In a robot's wrist, this shaft takes the motor's torque from a bevel wheel to a spur pinion. It carries up to 20 N m at 1,680 rpm, in both directions, in oil.

Distances along the shaft, from the bevel gears' apex:
- Bevel wheel: module 1.5, 30 teeth, bore 15, back face at 30, teeth centred near 10; key 5 × 5 × 16.
- Two ball bearings 6205 (25 × 52 × 15) side by side, from 56 to 86, their outer rings held in the housing.
- Spur pinion: module 1.5, 32 teeth, bore 20, teeth from 93 to 104, its hub starting at 86; key 6 × 6 × 14.

Both gears overhang the bearings. Neither gear nor bearing may creep along the shaft. 200 a year.

The gears sit at opposite ends, so the shaft is thickest between the bevel wheel and the bearings and steps down to each end. It is turned from 42CrMo4, 95 long, with ground seats.

From 30 to 56 it is 30 mm thick. One shoulder stops the bevel wheel, the other the first bearing, and the thick part stiffens the long overhang. The bearing seat ends at 85.5, half a millimetre short of the second ring's end, so that the pinion's hub bears on the ring and clamps both bearings. Gear seats are 0.02 to 0.03 over size for a press fit.

The weakest place is the 15 mm seat with its 3 mm keyway, counted as 12 round. 20 N m give 59 MPa of torsion. The tooth force, 20 / 0.0189 = 1.06 kN, acts 20 mm from the shoulder and adds about 125 MPa of bending. Together that is near 160 MPa, well within this steel when heat-treated.

The model, in CadQuery:

```python
"""Cross shaft."""

import cadquery as cq

RING_FIT = 0.01  # k5, under a ball bearing's inner ring


def pressed(d):
    """A ground shaft under a hub with a ground bore of d: r5 to s5."""
    return d + round(0.015 + d / 1800, 2)


GEAR_FLOOR = 86
B6205_BORE, B6205_WIDTH = 25, 15
CROSS_PINION_WIDTH = 11


def keyway(key, radius, z):
    """The cutter for a parallel key in a shaft along z, toward +x."""
    width, height, length = key
    floor = cq.Plane(origin=(radius - 0.6 * height, 0, z), xDir=(0, 0, 1), normal=(1, 0, 0))
    return cq.Workplane(floor).slot2D(length, width).extrude(height)


GEARS_5_Y, CROSS_BEARING_Y, BEVEL_BACK = 93, GEAR_FLOOR - 2 * B6205_WIDTH, 30
BEVEL_SEAT_D = 15
BEVEL_KEY = (5, 5, 16)
CROSS_SEAT_D = 20
CROSS_KEY = (6, 6, 14)
CROSS_START = 9
CROSS_END = GEARS_5_Y + CROSS_PINION_WIDTH
COLLAR_D = 30
BEARING_END = GEAR_FLOOR - 0.5
LEAD = 0.5  # each edge that stands out gets a lead-in

bevel_r = pressed(BEVEL_SEAT_D) / 2
collar_r = COLLAR_D / 2
bearing_r = (B6205_BORE + RING_FIT) / 2
cross_r = pressed(CROSS_SEAT_D) / 2

# The turned outside as corners (radius, z), z rising
outside = [
    (0, CROSS_START),
    (bevel_r - LEAD, CROSS_START),
    (bevel_r, CROSS_START + LEAD),
    (bevel_r, BEVEL_BACK),
    (collar_r - LEAD, BEVEL_BACK),
    (collar_r, BEVEL_BACK + LEAD),
    (collar_r, CROSS_BEARING_Y - LEAD),
    (collar_r - LEAD, CROSS_BEARING_Y),
    (bearing_r, CROSS_BEARING_Y),
    (bearing_r, BEARING_END - LEAD),
    (bearing_r - LEAD, BEARING_END),
    (cross_r, BEARING_END),
    (cross_r, CROSS_END - LEAD),
    (cross_r - LEAD, CROSS_END),
    (0, CROSS_END),
]

result = (
    cq.Workplane("XZ")
    .polyline(outside)
    .close()
    .revolve(360, (0, 0, 0), (0, 1, 0))
    .cut(keyway(BEVEL_KEY, bevel_r, 19.5))
    .cut(keyway(CROSS_KEY, cross_r, 95))
)
```
